The upper edge of a barn robot's turning drum hangs from this part, which runs on rollers fixed to the frame. Take the drum's axis and upper edge as datum: the edge is 1,070 mm across, of 2 mm stainless sheet. Four carrying rollers bear upward at that level, between radii of about 495 and 515 mm. Guide rollers and a drive roller press outward on a track 990 mm across, from 8 to 29 mm above it. Above them a gear ring of the same outside diameter, 8 mm thick, is welded in. Nothing may rise above 46 mm. The drum weighs about 44 kg, is driven with up to 260 N m, and the drive roller presses with 460 N. The rollers tolerate 2 mm out of round. Slurry and dust are present; 200 a year.

Two tracks are wanted at right angles, one facing down and one facing in, and an angle section has both. I roll 40 x 40 x 4 mm stainless angle into a ring with one leg outward and weld the butt. Machining a ring this size from plate would cost far more, and the rollers accept 2 mm out of round.

The upright leg's inner face lies at 495 mm and is the guide track. Its 40 mm height leaves the top 8 mm for the gear ring, clear of the rollers, and ends 6 mm under the limit. The outward leg reaches 535 mm, exactly the drum's edge, so a plain weld joins them, and its underside runs on the carrying rollers. At rest each of those bears 44 x 9.81 / 4 = 108 N.

304 welds to the drum's sheet. The ring is painted with the drum, but its tracks stay bare, as rollers would strip the paint.

The model, in build123d:

```python
"""Top ring."""

from build123d import *

TRACK_R, RING_LEG, RING_T = 495, 40, 4  # top ring of rolled angle


def half_section(outside, inside=None):
    """Corners (radius, height) of a turned outline, with its chamfers."""
    rows = outside + (inside or [(0, outside[0][1]), (0, outside[-1][1])])[::-1]
    points, out = [Vector(row[0] / 2, row[1]) for row in rows], []
    for k, (row, here) in enumerate(zip(rows, points)):
        beside = (points[k - 1], points[(k + 1) % len(points)])
        out += [here + (p - here).normalized() * row[2] for p in beside] if len(row) > 2 else [here]
    return [(p.X, p.Y) for p in out]


def section(outside, inside=None):
    with BuildSketch(Plane.XZ) as sketch:
        Polygon(*half_section(outside, inside), align=None)
    return sketch.sketch


def ring(outer, bore, low, high, edge=None):
    """A plain ring; with bore 0, a disc."""
    broken = (edge,) if edge else ()
    with BuildPart() as part:
        revolve(section([(outer, low, *broken), (outer, high, *broken)], [(bore, low), (bore, high)]), Axis.Z)
    return part.part


track_r = TRACK_R
leg = RING_LEG

with BuildPart() as angle:
    add(ring(2 * (track_r + leg), 2 * track_r, 0, RING_T))
    add(ring(2 * (track_r + RING_T), 2 * track_r, 0, leg))

result = angle.part
```
